Users square the edge of a hand plane by pushing a small lever sideways with the thumb. The lever itself is flat and lies close under the blade, so it needs something for the thumb to push on.

- The lever is steel, 1.5 mm thick, with a slot right through it, 6.2 mm along its length and 1.7 mm across.
- Datum is the lever's underside. The thumb works below it; the blade is 3.9 mm above the lever's top face.
- The rear grip is 25 mm below the datum, and a thumb must pass between.
- Thumb force is up to 50 N, sideways, to left or right.
- It must not work loose or have sharp corners.
- Quantity: 20,000 a year, for workshops with damp hands and dust.

I blank the tab from the same sort of strip as the lever, 1.5 mm S355, and stand it on edge so that the thumb meets its flat face. It is a half-round, 18.8 mm wide and 9.4 mm high, so its outline has no corner to catch the skin. Blanking leaves the rim's edges square, though, with a burr along one of them, which is too sharp for a thumb. Before plating, the blanks are therefore tumbled until these edges are rounded to about 0.3 mm. Zinc plating protects it.

A 6 mm tenon goes through the slot. Staking swells it until it fills the 6.2 x 1.7 mm opening, then spreads a head of 7 x 3.2 mm over the lever, so it cannot rock or drop out. Head and pip stand 1.4 mm high, clear of the blade. Small notches beside the tenon let the shoulders sit flat on the lever.

The worst load is 50 N at the very top. On the 6 x 1.5 mm root it gives 50 x 9.4 / 2.25 = 209 MPa, under the steel's 355 MPa.

The model, in FreeCAD:

```python
"""Thumb tab. Staking swells the tenon until it fills the mortise, and spreads its end to a head with a pip.

x = 0 is the lever's underside, and x points down from it, towards the thumb.
"""

import math

import FreeCAD as App
import Part
from FreeCAD import Vector

PLAY = 0.1
LATERAL_T = 1.5
THUMB_R = 9.4
RIM_EDGE = 0.3  # tumbled, since blanking leaves the rim square and burred
TENON_W = 6
THUMB_NOTCH = 0.6
PIP = (2, 2.4, 1.4)
TENON_HEAD = (3.2, 7, 0.7)  # upset over the lever all round the mortise
MORTISE = (TENON_W + 2 * PLAY, LATERAL_T + 2 * PLAY)

# The tab, notched beside the tenon
z = -LATERAL_T / 2
mid = PLAY + (THUMB_R - PLAY) * math.sqrt(0.5)
tenon_side = Part.makePolygon([
    Vector(PLAY, THUMB_R, z),
    Vector(0, THUMB_R, z),
    Vector(0, TENON_W / 2 + 2 * THUMB_NOTCH, z),
    Vector(THUMB_NOTCH + 0.4, TENON_W / 2, z),
    Vector(-LATERAL_T, TENON_W / 2, z),
    Vector(-LATERAL_T, -TENON_W / 2, z),
    Vector(THUMB_NOTCH + 0.4, -TENON_W / 2, z),
    Vector(0, -TENON_W / 2 - 2 * THUMB_NOTCH, z),
    Vector(0, -THUMB_R, z),
    Vector(PLAY, -THUMB_R, z),
])
rim = [
    Part.Arc(Vector(PLAY, -THUMB_R, z), Vector(mid, -mid, z), Vector(THUMB_R, -PLAY, z)).toShape(),
    Part.LineSegment(Vector(THUMB_R, -PLAY, z), Vector(THUMB_R, PLAY, z)).toShape(),
    Part.Arc(Vector(THUMB_R, PLAY, z), Vector(mid, mid, z), Vector(PLAY, THUMB_R, z)).toShape(),
]
tab = Part.Face(Part.Wire(tenon_side.Edges + rim)).extrude(Vector(0, 0, LATERAL_T))

notch_edges = [e for e in tab.Edges if abs(e.CenterOfMass.x - (THUMB_NOTCH + 0.4)) < 0.001]
tab = tab.makeFillet(0.4, notch_edges)
rim_edges = [
    e for e in tab.Edges
    if e.CenterOfMass.x > THUMB_R - 0.001 and abs(e.CenterOfMass.z) > 0.001
]
tab = tab.makeFillet(RIM_EDGE, rim_edges)  # from here the rounding runs on along the whole rim

# The swollen tenon, then its head and pip
tab = tab.fuse(Part.makeBox(
    LATERAL_T, MORTISE[0], MORTISE[1],
    Vector(-LATERAL_T, -MORTISE[0] / 2, -MORTISE[1] / 2),
))
for (height, width, depth), edge in ((TENON_HEAD, 0.4), (PIP, 0.5)):
    end = -LATERAL_T - depth
    block = Part.makeBox(depth, width, height, Vector(end, -width / 2, -height / 2))
    end_edges = [e for e in block.Edges if e.CenterOfMass.x < end + 0.001]
    tab = tab.fuse(block.makeFillet(edge, end_edges))

result = tab.removeSplitter()
Part.show(result)
```
